A transistor module has two output terminals for each motor phase, and this part joins them and passes their 90 A on to a copper sleeve. The terminals lie in one plane, 22 mm apart, with M6 threads and 14 mm washers under the screw heads; the sleeve, 14 mm across, stands 10 mm to one side of the line through them, midway between, and is clamped by a long M6 screw from the front whose tip stops 2.5 mm in front of the terminal plane. Phases repeat every 50 mm and bare parts of different phases keep at least 5.5 mm apart; three phases in 4,000 drives make 12,000 a year.

Besides joining two terminals, the part has to serve as the nut for the sleeve's screw. A solid block does both, so I saw it from flat copper bar, 25 x 10 mm, and drill and tap it in a jig.

The 10 mm thickness comes from the thread: the screw ends 2.5 mm short of the rear face, which leaves 7.5 mm engaged in M6. Two 6.6 mm holes, 22 mm apart, pass the terminal screws.

A length of 36 mm is what two 14 mm washers at 22 mm pitch cover, and it leaves 50 - 36 = 14 mm to the next phase. Across the 25 mm, washers and sleeve each end 0.5 mm inside the edge. Current hardly matters at this size: through a screw hole the section is (25 - 6.6) x 10 = 184 mm², or 0.5 A/mm² at 90 A. Tin keeps the contact faces from oxidising.

The part in FreeCAD (millimetres):

```python
"""Phase bridge.

The rear face, z = 0, lies on the terminal plane, and z points to the front. The origin is the middle of the block: the terminals are at y = 5, the sleeve at y = -5.
"""

import FreeCAD as App
import Part
from FreeCAD import Vector

CLEAR = {3: 3.4, 4: 4.5, 5: 5.5, 6: 6.6}  # clearance holes
IGBT_PAIR = 22
BRIDGE, BRIDGE_REACH = (36, 25, 10), 10  # it joins the two terminals of a phase, and its sleeve stands so far to one side of them, toward -y

BRIDGE_HOLES, BRIDGE_TAP = [(s * IGBT_PAIR / 2, BRIDGE_REACH / 2) for s in (-1, 1)], (0, -BRIDGE_REACH / 2)


def drill(point, diameter):
    x, y = point
    return Part.makeCylinder(diameter / 2, BRIDGE[2] + 2, Vector(x, y, -1))


bridge = Part.makeBox(*BRIDGE, Vector(-BRIDGE[0] / 2, -BRIDGE[1] / 2, 0))
bridge = bridge.cut([drill(point, CLEAR[6]) for point in BRIDGE_HOLES])
bridge = bridge.cut(drill(BRIDGE_TAP, 6))

result = bridge
Part.show(result)
```
